Operators choose a cart's destination on a small console sloped at 45°. Its lid is your part, 200 a year. Heights are from the desk, y from the console's lower edge, x from its centre.

- Base: a tray 232 mm wide, lying between y 2 and 95, with side walls 20 mm high. M3 nuts are in both side walls at y 20 and 77, height 12.
- Key board: 210 × 46 mm, centred at y 64, with its face at height 22. It hangs from the lid at six points: x 0 and ±98, y 46 and 82.
- Ten keys, caps 16 × 11 mm, stand at 19.3 mm pitch on y 58.5 and reach height 34. Their row is centred on x 0. Five 4 mm lamps are on y 74, in line with keys 1, 2, 3, 5 and 6 from the left.
- A printed film, 208 × 50 mm, 0.5 mm thick and centred at y 66, is glued on top.

Keys must not bind. Hands rest on the console, so no open corners. Keep within 240 × 100 × 35 mm.

The lid is a shallow box, 236 × 97 × 32 mm, folded down on all four sides from 1.5 mm DC01 and powder coated. An inside width of 232 mm would be no more than the base's outside width: a coat of some 0.08 mm on each inside face alone would leave it 0.16 mm too tight. The lid is therefore 233 mm wide inside, which gives 0.5 mm a side before coating, and still 0.34 mm with both pieces coated. The top at 32 mm lets the keys stand 1.5 mm proud of the film.

The ten windows are 16.6 × 11.6 mm, giving each cap 0.3 mm all round. Only 2.7 mm of metal remains between neighbours, which a laser cuts without a punch to distort it. The lamp holes are 4.4 mm.

The board hangs on six standoffs pressed into 4.2 mm holes. Board and windows are therefore located in the same piece, and the base can't push the keys out of line. The film covers the standoffs' ends.

The front and rear walls run the full width. Side walls that ended level with the 3 mm bend reliefs would stop 1.5 mm short of them, and leave an open slit down each corner. They therefore run 1.4 mm further at each end below the reliefs, and the corners, reliefs included, are welded shut and ground flush ahead of coating. The model below shows them so finished. Four M3 screws enter from the sides, so the face where hands rest stays free of them.

The part in build123d (millimetres):

```python
"""Console cover."""

from build123d import *

UP = (0, 0, 1)
BOTH = (1, -1)
HANGING = (Align.CENTER, Align.CENTER, Align.MAX)
CLEAR = {3: 3.4, 4: 4.5, 5: 5.5, 6: 6.6, 8: 9}  # clearance holes
STANDOFF_D = 4.2
CONSOLE_W = 236  # 1 mm wider inside than the base, for the coating
CONSOLE_L = 97
CONSOLE_H = 32
LIGHT_T = 1.5
KEY_Y, LED_Y, KEY_PITCH, KEY_SIZE = 58.5, 74, 19.3, (16, 11)
KEY_X = [(k - 4.5) * KEY_PITCH for k in range(10)]
LED_X = [KEY_X[k] for k in (0, 1, 2, 4, 5)]
KEY_POSTS_XY = [(x, y) for x in (-98, 0, 98) for y in (46, 82)]
CONSOLE_SCREW_Y = (20, 77)
CONSOLE_SCREW_Z = 12


def at(origin, z=UP, x=None):
    """A place with its z axis, and its x axis if that matters."""
    return Location(Plane(origin, x_dir=x, z_dir=z))


def block(x, y, z, mode=Mode.ADD):
    """A box between two values on each axis."""
    with Locations(tuple(sum(span) / 2 for span in (x, y, z))):
        Box(*(abs(b - a) for a, b in (x, y, z)), mode=mode)


def drill(d, depth, *places):
    """Holes from each place down its z axis."""
    with Locations(*places):
        Cylinder(d / 2, depth, align=HANGING, mode=Mode.SUBTRACT)


def rounded(plane, width, height, radius, *centres):
    with BuildSketch(plane) as sketch:
        with Locations(*(centres or [(0, 0)])):
            RectangleRounded(width, height, radius)
    return sketch.sketch


def key_windows(plane, depth):
    extrude(rounded(plane, KEY_SIZE[0] + 0.6, KEY_SIZE[1] + 0.6, 1.3, *[(x, KEY_Y) for x in KEY_X]), -depth, mode=Mode.SUBTRACT)
    drill(4.4, depth, *[plane.location * Pos(x, LED_Y) for x in LED_X])


half = CONSOLE_W / 2
with BuildPart() as room:
    block((LIGHT_T - half, half - LIGHT_T), (LIGHT_T, CONSOLE_L - LIGHT_T), (0, CONSOLE_H - LIGHT_T))
    fillet(room.edges().group_by(Axis.Z)[-1], LIGHT_T)
with BuildPart() as cover:
    # folded down on all four sides; the corners and their bend reliefs are welded shut and ground flush before coating
    block((-half, half), (0, CONSOLE_L), (0, CONSOLE_H))
    fillet(cover.edges().group_by(Axis.Z)[-1], 2 * LIGHT_T)
    add(room.part, mode=Mode.SUBTRACT)
    key_windows(Plane.XY.offset(CONSOLE_H), LIGHT_T)
    drill(STANDOFF_D, LIGHT_T, *[(x, y, CONSOLE_H) for x, y in KEY_POSTS_XY])
    drill(CLEAR[3], LIGHT_T, *[at((s * half, y, CONSOLE_SCREW_Z), (s, 0, 0)) for s in BOTH for y in CONSOLE_SCREW_Y])

result = cover.part
```
